A safety scanner sits in a notch at a carrier's corner and needs a bracket that also shields it from above. Take x from the scanner's upright axis, positive outward, and z from the floor.

- Scanner: base from z = 240 to 277, with its back face at x = -44 and M4 threads there at 14 to each side, z = 258. The 48 mm hood ends at 326.
- View: 270°. Only the 90° behind it may be blocked.
- Frame pad: top at z = 189, M6 threads at x = -70, 13 to each side.
- Shell: lowered from above, with a notch 92 wide. Above z = 273 its wall stands at x = -68.

Somebody will lean on it: allow 500 N over the axis without touching the hood. Yearly need: 400.

One strip folded to a Z does three jobs: foot on the pad, stem behind the scanner, roof over the hood. It is 5 mm S355, laser-cut, bent at 7.5 inside radius, tumbled and powder coated.

The stem is 44 wide with its face at x = -44. Seen from the axis it hides 27° to each side of straight back, inside the free 45°. The roof is 76 wide, passes the 92 notch and reaches 42 forward. Its underside is at 329, 3 above the hood.

Leaning gives 500 N × 46.5 mm = 23 Nm in the stem. Between the scanner's screw holes and the edges 35 mm of width is left, so W = 35 × 5²/6 = 146 mm³ and the stress is 159 MPa. The roof sinks by about 2 mm, less than the gap.

The foot points inward, under the shell's wall, with two 6.6 holes. Two 4.5 holes take the scanner's screws. The roof's free corners are rounded by 8.

The model, in build123d:

```python
"""Scanner guard."""

from functools import cache
from build123d import *

def grid(xs, ys):
    return [(x, y) for x in xs for y in ys]


def pm(*values):
    """Each value on both sides of zero."""
    return [side * v for v in values for side in (-1, 1)]


CLEAR_HOLE = {3: 3.4, 4: 4.5, 5: 5.5, 6: 6.6, 8: 9, 10: 11, 12: 13.5, 16: 17.5}
SHEET = 2
BEND_R = 2
SCANNER_BACK = 44
SCANNER_Z = 240
GUARD_T, GUARD_Z, GUARD_W, GUARD_REACH, GUARD_STEM, GUARD_FOOT = 5, 334, 76, 42, 44, 38
GUARD_BEND_R, GUARD_HOLES, SCANNER_SCREWS = 7.5, grid([-SCANNER_BACK - 26], pm(13)), grid(pm(14), [SCANNER_Z + 18])
PAD_T = 15
CASTOR_H = 175
FACING = 1
CASTOR_PAD_UNDER = CASTOR_H - FACING
CASTOR_PAD_Z = CASTOR_PAD_UNDER + PAD_T
UP = (Align.CENTER, Align.CENTER, Align.MIN)
CUT = Mode.SUBTRACT


def disc(d, z0, z1, mode=Mode.ADD, at=((0, 0),)):
    """A round boss or hole between two heights, at each of the places."""
    with Locations(*[(x, y, min(z0, z1)) for x, y in at]):
        Cylinder(d / 2, abs(z1 - z0), align=UP, mode=mode)


def bent(points, t=SHEET, r=BEND_R):
    """The section of bent sheet that lies to the left of a line through the points; r is the inside radius."""
    line = [Vector(p) for p in points]
    ways = [(b - a).normalized() for a, b in zip(line, line[1:])]
    lefts = [Vector(-w.Y, w.X) for w in ways]
    other = [p + (a + b) * (t / (1 + a.dot(b))) for p, a, b in zip(line, lefts[:1] + lefts, lefts + lefts[-1:])]
    outer = [a.cross(b).Z > 0 for a, b in zip(ways, ways[1:])]
    with BuildSketch() as section:
        with BuildLine():
            FilletPolyline(*line, radius=[r + t * o for o in outer])
            FilletPolyline(*other, radius=[r + t * (not o) for o in outer])
            Line(line[0], other[0])
            Line(line[-1], other[-1])
        make_face()
    return section.sketch


def pull(section, plane, start, end, mode=Mode.ADD):
    extrude(plane.offset(start) * section, end - start, dir=plane.z_dir, mode=mode)


@cache
def make_scanner_guard():
    """A Z of sheet: it stands on the castor pad, carries the scanner and roofs it."""
    back, start = -SCANNER_BACK, -SCANNER_BACK + GUARD_BEND_R + 3
    section = bent([(back - GUARD_FOOT, CASTOR_PAD_Z), (back, CASTOR_PAD_Z), (back, GUARD_Z - GUARD_T), (start, GUARD_Z - GUARD_T)], GUARD_T, GUARD_BEND_R)
    with BuildPart() as p:
        pull(section, Plane.XZ, -GUARD_STEM / 2, GUARD_STEM / 2)
        with BuildSketch(Plane.XY.offset(GUARD_Z - GUARD_T)):
            with Locations((start, 0)):
                Rectangle(GUARD_REACH - start, GUARD_W, align=(Align.MIN, Align.CENTER))
            fillet(vertices(), 8)
        extrude(amount=GUARD_T)
        disc(CLEAR_HOLE[6], CASTOR_PAD_Z, CASTOR_PAD_Z + GUARD_T, CUT, GUARD_HOLES)
        with Locations(Plane.YZ):
            disc(CLEAR_HOLE[4], back - GUARD_T, back, CUT, SCANNER_SCREWS)
    return p.part


result = make_scanner_guard()
```
